This bracket stands on the turntable of a robot head's neck and carries the 1.1 kg head on its pitch axis. From the centre of the turntable's top (x left, y back, z up), four M3 screws hold it on a Ø14 circle at 45°, and the pitch axis runs along x at z = 48. A servo's disc horn lies against it at x = 26 with four M3 threads on Ø14, and drives with up to 3.4 N m. At x = -26 an idler bearing, 4 × 9 × 4, sits flush with its inner face, and below it two 4 mm stop pins stand at y = ±5, z = 31.65, where a falling head lands with about 190 N. Rubber pads also land on top at z = 59, near x = ±28, and in front at y = -9, from z = 26 to 54. On the left, a moving servo needs all the room behind y = 8 between z = 12 and 30. We need 100 a year, for indoor use.

Two supports face each other across 52 mm on one base, which is a U. I cut it from 3 mm aluminium 5052-H32 by laser and bend it at a 3 mm inside radius. Bending scatters, so the Ø8.99 idler seat and the two Ø3.98 pin seats are reamed afterwards.

The uprights are 22 mm wide and end in an 11 mm radius about the pitch axis, which puts their tops at z = 59 for the pads. Their front edges are cut back 2 mm to y = -9. The left one's rear edge is cut back 3 mm to clear the moving servo. Each upright also has a 12 × 6 slot.

The left upright is weakest just above its slot, where the front and rear cuts leave 17 mm. Its section modulus there is 3 × 17² / 6 = 144 mm³, so the servo's stall makes 3400 / 144 = 24 MPa, far below the metal's yield. The bearing is 4 mm wide and stands 1 mm proud outside.

CAD program (CadQuery, mm):

```python
"""Neck fork."""

import math
import cadquery as cq

DISC_PCD = 14
AXLE_D = 3
DOWEL_D = 2
DOWELS = {"Lid axle": (AXLE_D, 36), "Lip axle": (AXLE_D, 36), "Brow axle": (AXLE_D, 40), "Lid pin": (AXLE_D, 8), "Jaw pin": (AXLE_D, 14), "Gimbal dowel": (DOWEL_D, 8), "Stop pin": (4, 10)}
M3_CLEAR = 3.4
FOOT_H = 3
BASE_T = 28
BASE_TOP = FOOT_H + BASE_T
EYE_LEVEL = 312
PEDESTAL = [(BASE_TOP, 83, -83, 83, 2), (33, 82, -82, 82, 2), (36.5, 73, -71, 75, 2.1), (42, 63, -57, 68, 2.3), (51, 55, -43, 62, 2.7), (64, 50, -32, 58, 3.2),
            (82, 47.5, -25, 56, 3.6), (105, 47, -22, 55, 3.8), (132, 46, -18, 55, 3.8), (164, 43, -15, 55, 3.6)]
PEDESTAL_TOP = PEDESTAL[-1][0]
NECK_PLATE_T = 3
YAW_BEARING, IDLER_BEARING = (25, 37, 7, 28.8), (4, 9, 4, 5.6)  # 6805 and 684: bore, outside, width, inner ring
IDLER_SEAT = IDLER_BEARING[1] - 0.01
STOP_SEAT = DOWELS["Stop pin"][0] - 0.02
TABLE_T = 3
TABLE_GAP = 0.5
HOUSING_LIP = 1.5
PLATE_TOP = PEDESTAL_TOP + NECK_PLATE_T
HOUSING_H = YAW_BEARING[2] + HOUSING_LIP
HUB_H = HOUSING_H + TABLE_GAP + TABLE_T
BRACKET_T, BEND_R = 3, 3
FORK_HALF, FORK_W, FORK_SLOT = 26, 22, (6, 12, -29)  # inside half width, width of the uprights, their slot (width, length, z from the axis)
FORK_RELIEF = [(0, -12), (3, -18), (3, -36), (0, -40)]  # depth and z of the notch in the left upright's rear edge, which clears the roll servo
NECK_Z = -85  # pitch and roll cross here, below eye level
NOD_STOP = 26
STOP_PIN_Y = 5
STOP_BUSH = (7, 6)
FORK_ANVIL = [(0, 11), (2, 7), (2, -22), (0, -26)]  # depth and z of the uprights' front edges where the pads land
GIMBAL_TAIL = 9
STOP_PINS = [(s * STOP_PIN_Y, -(GIMBAL_TAIL + STOP_BUSH[0] / 2 + STOP_PIN_Y * math.sin(math.radians(NOD_STOP))) / math.cos(math.radians(NOD_STOP))) for s in (1, -1)]  # (y, z) from the axis


def circle_of(diameter, count=4, start=45):
    return [(diameter / 2 * math.cos(a), diameter / 2 * math.sin(a)) for a in (math.radians(start + 360 * k / count) for k in range(count))]


def channel(half, height, width, thickness=BRACKET_T, radius=BEND_R):
    """A strip bent to a U: its legs' insides at +-half, the web's outside at z = 0, the legs' ends at `height`."""
    outside = (
        cq.Workplane("XY")
        .box(2 * (half + thickness), width, height, centered=(True, True, False))
        .edges("|Y and <Z")
        .fillet(radius + thickness)
    )
    inside = (
        cq.Workplane("XY", origin=(0, 0, thickness))
        .box(2 * half, width, height - thickness, centered=(True, True, False))
        .edges("|Y and <Z")
        .fillet(radius)
    )
    return outside.cut(inside)


FORK_H = EYE_LEVEL + NECK_Z - PLATE_TOP - HUB_H


def pivot(x=0):
    """The plane across the pitch axis at x; its own coordinates are y and z from the axis."""
    return cq.Workplane("YZ", origin=(x, 0, FORK_H))


fork = channel(FORK_HALF, FORK_H, FORK_W)
for s in (1, -1):
    fork = fork.union(pivot(s * FORK_HALF).circle(FORK_W / 2).extrude(s * BRACKET_T))

slots = pivot().pushPoints([(0, FORK_SLOT[2])]).slot2D(FORK_SLOT[1], FORK_SLOT[0], 90).extrude(2 * FORK_HALF, both=True)
disc_holes = pivot().pushPoints(circle_of(DISC_PCD)).circle(3.2 / 2).extrude(2 * FORK_HALF)
relief = pivot().polyline([(FORK_W / 2 - depth, z) for depth, z in FORK_RELIEF]).close().extrude(2 * FORK_HALF)
anvils = pivot().polyline([(depth - FORK_W / 2, z) for depth, z in FORK_ANVIL]).close().extrude(2 * FORK_HALF, both=True)
idler_seat = pivot().circle(IDLER_SEAT / 2).extrude(-2 * FORK_HALF)
stop_seats = pivot().pushPoints(STOP_PINS).circle(STOP_SEAT / 2).extrude(-2 * FORK_HALF)
base_holes = cq.Workplane("XY").pushPoints(circle_of(DISC_PCD)).circle(M3_CLEAR / 2).extrude(BRACKET_T)

result = (
    fork.cut(slots)
    .cut(disc_holes)
    .cut(relief)
    .cut(anvils)
    .cut(idler_seat)
    .cut(stop_seats)
    .cut(base_holes)
)
```
